Between the elbow of a small indoor robot arm and its rolling wrist sits a link that holds the wrist's micro servo; x is from the elbow axis and y from the middle plane. The elbow's parts fill y = -16.3 to 15.5 within 12.5 mm of the axis, save for a 12.4 mm round opening about the servo's tower on the horn's side, a one-armed horn (7 mm hub, arm 15 mm long to the centre of its 4 mm round tip, at y = 18.4 to 19.9, servo tower ending at 15.2) drives the link, and a 4 × 3 mm sleeve standing on y = -16.3 is the second pivot. The wrist servo points forward with its shaft at y = -6.4, its 12.2 mm thick case from x = 20.2 and y = -12.3 to 10.3, ear undersides at x = 36.6 with holes at y = -14.9 and 12.9, and a lead leaving the negative end at x = 24.4 with a 2.5 × 7.8 mm plug; holding takes 0.030 N m, stall 0.137 N m, and 300 are made a year.

The link has to straddle the elbow and hold a servo by both ears, all in a short length. I print it flat in PLA, so that bending runs along the layers and the servo's pocket is open top and bottom.

The rear is a fork. Its horn leg has a pocket for the horn's arm and a bore drilled 6.9 mm to grip the hub, with a collar 0.2 mm from the tower. The other leg turns on the sleeve in a 4.1 mm drilled bore. The cross wall begins at x = 15.5, 3 mm clear of the elbow parts.

Two prongs, each 4.85 mm thick, run forward to x = 36.6 and take the ear screws in their ends. The pocket between them leaves 0.15 mm at each end of the case.

The lead's plug goes out through an 8.2 × 3.6 mm slot in the prong at negative y. The servo enters from below, so a groove 1.5 mm deep lets its lead ride up to that slot.

The part in FreeCAD (millimetres):

```python
"""Forearm."""

import math
import FreeCAD as App
import Part
from FreeCAD import Vector

SERVO_NEAR, SERVO_FAR = 5.9, -16.7  # ends of the case
SERVO_MID = (SERVO_NEAR + SERVO_FAR) / 2
EAR_UNDER = 16.4
EAR_PITCH = 27.8
NEAR_EAR, FAR_EAR = SERVO_MID + EAR_PITCH / 2, SERVO_MID - EAR_PITCH / 2
TOWER_TOP = 27
LEAD_Z = 4.2
HUB_D = 7
HORN_UNDER = 30.2
HORN_LENGTH, HORN_TIP_D = 15, 4
RUN = 0.3  # between faces that move
END_GAP = 0.2  # at the thrust face that backs the horn's press fit
SEAT = 0.15  # a side, round a servo
KEY_FIT = 0.1  # a side, round a horn's arm; pockets print 0.1 to 0.2 narrower, so it pushes home
TIGHT = 0.1  # the bore that grips the horn's hub is drilled so much under it
LEAD_IN = 0.3
BLEND = 0.8
PILOT_D = 1.7
PILOT_DEPTH = 6.5
POCKET_SPARE = 0.6  # a horn's pocket runs on past its tip
THRUST_COLLAR_D = 11  # on a link's face toward its servo's tower
LINK_FACE = TOWER_TOP + 0.6  # a driven link's face toward its servo
LINK_THICK = 4.4  # a driven link, at its horn
SLEEVE_D = 4
JOURNAL_D = SLEEVE_D + 0.1  # drilled
IDLER_CHEEK_THICK = 4.2
FORK_HALF = 20.2
HORN_LEG_IN = FORK_HALF - LINK_THICK
SERVO_Y = HORN_LEG_IN - LINK_FACE
IDLER_CHEEK_IN = SERVO_Y - RUN
IDLER_CHEEK_OUT = IDLER_CHEEK_IN - IDLER_CHEEK_THICK
IDLER_LEG_IN = IDLER_CHEEK_OUT - RUN
LINK_DEPTH, FORK_TAIL, FORK_CORNER, CROSS_WALL = 12, 7.5, 5.5, 3.5
FORE_FORK = 19
PRONG_END, PRONG_HALF, PRONG_CORNER = 36.6, 16.3, 1.5
PRONG_MID_Y = -1
SLOT_LENGTH, SLOT_HEIGHT = 8.2, 3.6  # passes the lead's plug
LEAD_GROOVE_WIDTH, LEAD_GROOVE_DEPTH = 4, 1.5
ROLL_Y = PRONG_MID_Y + SERVO_MID
FORK_HORN = App.Placement(Vector(0, SERVO_Y, 0), App.Rotation(Vector(1, 0, 0), -90))


def polar(radius, angle):
    return radius * math.cos(math.radians(angle)), radius * math.sin(math.radians(angle))


def span(x0, x1, y0, y1, z0, z1):
    """A box from face to face."""
    return Part.makeBox(x1 - x0, y1 - y0, z1 - z0, Vector(x0, y0, z0))


def screw_hole(place, down, d=PILOT_D, depth=PILOT_DEPTH):
    """A hole with a lead-in, down from a place, to cut from a part."""
    hole = Part.makeCylinder(d / 2, depth, place, down)
    return hole.fuse(Part.makeCone(d / 2 + LEAD_IN, d / 2, LEAD_IN, place, down))


def blend(part, corners):
    """Rounds the upright edges of the part that stand at these places."""
    upright = [e for e in part.Edges if isinstance(e.Curve, Part.Line) and abs(e.Curve.Direction.z) > 0.999]
    return part.makeFillet(BLEND, [e for e in upright if any(math.dist((e.CenterOfMass.x, e.CenterOfMass.y), c) < 0.01 for c in corners)])


def horn_outline(z, grow=0, spare=0):
    hub, tip = HUB_D / 2 + grow, HORN_TIP_D / 2 + grow
    tangent = math.degrees(math.acos((hub - tip) / HORN_LENGTH))
    length, tip = HORN_LENGTH + spare, tip - spare * (hub - tip) / HORN_LENGTH
    a, b = polar(hub, tangent), polar(tip, tangent)
    p1, p2 = Vector(a[0], -a[1], z), Vector(length + b[0], -b[1], z)
    p3, p4 = Vector(length + b[0], b[1], z), Vector(a[0], a[1], z)
    return Part.Wire([
        Part.LineSegment(p1, p2).toShape(),
        Part.Arc(p2, Vector(length + tip, 0, z), p3).toShape(),
        Part.LineSegment(p3, p4).toShape(),
        Part.Arc(p4, Vector(-hub, 0, z), p1).toShape(),
    ])


def horn_seat():
    """The room for a horn in a link: its arm keys the link and bears on the pocket's floor, and a drilled bore grips its hub all round."""
    outside = LINK_FACE + LINK_THICK
    rim = outside - LEAD_IN
    room = Part.Face(horn_outline(HORN_UNDER, KEY_FIT, POCKET_SPARE)).extrude(Vector(0, 0, rim - HORN_UNDER))
    lead_in = Part.makeLoft([horn_outline(rim, KEY_FIT, POCKET_SPARE), horn_outline(outside, KEY_FIT + LEAD_IN, POCKET_SPARE)], True, True)
    bore = Part.makeCylinder((HUB_D - TIGHT) / 2, HORN_UNDER - TOWER_TOP, Vector(0, 0, TOWER_TOP))
    return room.multiFuse([lead_in, bore]).removeSplitter()


def thrust_collar():
    """It faces the servo's tower, so that the link is shut in between the tower and the horn's arm"""
    height = LINK_FACE - TOWER_TOP - END_GAP
    return Part.makeCone(THRUST_COLLAR_D / 2 - height, THRUST_COLLAR_D / 2, height, Vector(0, 0, LINK_FACE - height))


def fork(length):
    """The rear of the link: a horn leg, an idler leg and the wall between them."""
    p = span(-FORK_TAIL, length, -FORK_HALF, FORK_HALF, -LINK_DEPTH / 2, LINK_DEPTH / 2)
    p = p.makeFillet(FORK_CORNER, [e for e in p.Edges if abs(e.CenterOfMass.x + FORK_TAIL) < 0.01 and abs(e.CenterOfMass.y) < 0.01])
    p = p.cut(span(-FORK_TAIL - 1, length - CROSS_WALL, IDLER_LEG_IN, HORN_LEG_IN, -LINK_DEPTH, LINK_DEPTH))
    inside = [e for e in p.Edges if e.CenterOfMass.x < 0 and -FORK_HALF + 1 < e.CenterOfMass.y < FORK_HALF - 1 and e.BoundBox.YLength < 1]
    p = p.makeChamfer(LEAD_IN, inside)
    p = blend(p, [(length - CROSS_WALL, IDLER_LEG_IN), (length - CROSS_WALL, HORN_LEG_IN), (length, -FORK_HALF), (length, FORK_HALF)])
    p = p.fuse(thrust_collar().transformed(FORK_HORN.toMatrix())).removeSplitter()
    p = p.cut(horn_seat().transformed(FORK_HORN.toMatrix()))
    p = p.cut(screw_hole(Vector(0, -FORK_HALF, 0), Vector(0, 1, 0), JOURNAL_D, IDLER_LEG_IN + FORK_HALF + RUN))
    return p.removeSplitter()


half, pocket = LINK_DEPTH / 2, (SERVO_NEAR - SERVO_FAR) / 2 + SEAT
p = fork(FORE_FORK)
# Two prongs take the SG90 between them, and its ears on their ends
prongs = span(FORE_FORK, PRONG_END, PRONG_MID_Y - PRONG_HALF, PRONG_MID_Y + PRONG_HALF, -half, half)
prongs = prongs.makeFillet(PRONG_CORNER, [e for e in prongs.Edges if abs(e.CenterOfMass.x - PRONG_END) < 0.01 and abs(e.CenterOfMass.y - PRONG_MID_Y) < 0.01])
p = p.fuse(prongs).removeSplitter()
p = p.cut(span(FORE_FORK, PRONG_END + 1, PRONG_MID_Y - pocket, PRONG_MID_Y + pocket, -half - 1, half + 1)).removeSplitter()
mouth = [e for e in p.Edges if e.CenterOfMass.x > PRONG_END - PRONG_CORNER and abs(abs(e.CenterOfMass.y - PRONG_MID_Y) - pocket) < 0.1]
p = p.makeChamfer(LEAD_IN, mouth)
p = blend(p, [(FORE_FORK, PRONG_MID_Y - PRONG_HALF), (FORE_FORK, PRONG_MID_Y + PRONG_HALF)])
p = p.cut(span(FORE_FORK, FORE_FORK + SLOT_LENGTH, PRONG_MID_Y - FORK_HALF, PRONG_MID_Y, -SLOT_HEIGHT / 2, SLOT_HEIGHT / 2))
# The SG90 comes in from below, and its lead rides up this groove to the slot
groove_x, groove_y = PRONG_END - EAR_UNDER + LEAD_Z, PRONG_MID_Y - pocket
p = p.cut(span(groove_x - LEAD_GROOVE_WIDTH / 2, groove_x + LEAD_GROOVE_WIDTH / 2, groove_y - LEAD_GROOVE_DEPTH, groove_y + LEAD_GROOVE_DEPTH, -half - 1, 0))
for ear in (NEAR_EAR, FAR_EAR):
    p = p.cut(screw_hole(Vector(PRONG_END, ROLL_Y - ear, 0), Vector(-1, 0, 0)))

result = p.removeSplitter()
Part.show(result)
```
